This shaft takes the drive round the corner in a robot's wrist: a mitre gear at one end, a spur mesh at the other. Positions run along its axis from the mitre pair's apex.

- Mitre gear: bore 8, back face at 20 mm, a 3 mm cross pin at 16.8.
- Two ball bearings 12 × 28 × 8, at 20 to 28 and 45.3 to 53.3 mm, with a loose spacer between them.
- A 2 mm retaining plate lies on the second bearing, with a 24 mm opening.
- Ring gear: module 1, 58 teeth, face from 56 to 62 mm, centre distance 43.
- A reducer begins at 66 mm.

Torque is 0.64 N m, 1.9 at the peak, at 5,600 rpm and often reversing. It runs in grease. The yearly need is 400.

A centre distance of 43 with 58 teeth leaves 28 teeth for the pinion. Its tip circle is then 30 mm, large enough to make pinion and shaft in one piece, with no joint to work loose under reversing load.

I turn it from tempered 42CrMo4, hob the teeth, harden them by induction and grind the journal. At the peak the teeth carry 1.92 N m / 14 mm = 137 N over 6 mm of face, about 65 MPa at the root.

From the teeth back, a Ø15 neck passes the retaining plate and forms the shoulder for the bearing. It lies well under the tooth roots at Ø25.5, so the hob runs out freely. The 12 mm journal follows, 0.01 mm over size for a light press in both bearings. The last 12 mm are Ø8 for the mitre gear, cross-drilled for its pin. The whole shaft is 54 mm long and ends at 62, 4 mm short of the reducer.

CAD program (FreeCAD, mm):

```python
"""Pinion shaft."""

import math
import FreeCAD as App
import Part
from FreeCAD import Vector


def polar(r, angle):
    return Vector(r * math.cos(math.radians(angle)), r * math.sin(math.radians(angle)), 0)


J6_INPUT = 56
J6_SHOULDER = 62
MODULE = 1
PINION_TEETH = 28
TOOTH_X = J6_INPUT
TOOTH_WIDTH = J6_SHOULDER - J6_INPUT
PINION_TIP = MODULE * (PINION_TEETH / 2 + 1)
MITRE_BACK = 20
MITRE_BORE = 8
MITRE_PIN = 16.8
PINION_BEARING = (12, 28, 8)
GEAR_FLOOR = 53
SHIM = 0.3  # under the pinion's bearings and retaining plate: chosen from 0.1 to 0.5 to set the mitre gear's apex and backlash
BACKLASH = 0.04


def flank_angle(r, module, teeth, backlash):
    """Half the angle of a tooth space at that radius, for 20 degree involute teeth."""
    pitch, involute = module * teeth / 2, lambda a: math.tan(a) - a
    base = pitch * math.cos(math.radians(20))
    return math.degrees((math.pi * module / 2 + backlash) / 2 / pitch - involute(math.radians(20)) + involute(math.acos(min(base / r, 1))))


def tooth_space(module, teeth, backlash):
    """One space between teeth, on the x axis."""
    pitch = module * teeth / 2
    root, tip = pitch - 1.25 * module, pitch + 1.1 * module
    low = max(root, pitch * math.cos(math.radians(20)))
    sides = [[polar(r, side * flank_angle(r, module, teeth, backlash)) for r in (low, (low + tip) / 2, tip)] for side in (1, -1)]
    feet = [polar(root, side * flank_angle(low, module, teeth, backlash)) for side in (1, -1)]
    corners = [sides[0][0], *feet, sides[1][0]] if low > root else feet
    over = [sides[1][2], Vector(tip + module, 0, 0), sides[0][2]]
    return Part.Wire([
        *Part.makePolygon(corners).Edges,
        Part.Arc(*sides[1]).toShape(),
        *Part.makePolygon(over).Edges,
        Part.Arc(*reversed(sides[0])).toShape(),
    ])


def cut_teeth(blank, teeth):
    space = Part.Face(tooth_space(MODULE, teeth, BACKLASH)).extrude(Vector(0, 0, TOOTH_WIDTH))
    space.translate(Vector(0, 0, TOOTH_X))
    return blank.cut([space.rotated(Vector(0, 0, 0), Vector(0, 0, 1), (k + 0.5) * 360 / teeth) for k in range(teeth)])


MITRE_TOE, JOURNAL_R, MITRE_R = 8, PINION_BEARING[0] / 2 + 0.005, MITRE_BORE / 2 - 0.01
MITRE_END = [(0, MITRE_TOE), (MITRE_R - 0.3, MITRE_TOE), (MITRE_R, MITRE_TOE + 0.3), (MITRE_R, MITRE_BACK), (JOURNAL_R - 0.3, MITRE_BACK), (JOURNAL_R, MITRE_BACK + 0.3)]
RETAINER_X = GEAR_FLOOR + SHIM
PINION_SHAFT = [*MITRE_END, (JOURNAL_R, RETAINER_X), (7.5, RETAINER_X), (7.5, TOOTH_X), (PINION_TIP, TOOTH_X), (PINION_TIP, J6_SHOULDER), (0, J6_SHOULDER)]
SHAFT_PIN_HOLE = Part.makeCylinder(3 / 2, MITRE_BORE + 1, Vector(MITRE_BORE / 2, 0, MITRE_PIN), Vector(-1, 0, 0))

profile = Part.makePolygon([Vector(r, 0, z) for r, z in [*PINION_SHAFT, PINION_SHAFT[0]]])
shaft = Part.Face(profile).revolve(Vector(0, 0, 0), Vector(0, 0, 1), 360)
shaft = cut_teeth(shaft, PINION_TEETH)
shaft = shaft.cut(SHAFT_PIN_HOLE)

result = shaft.removeSplitter()
Part.show(result)
```
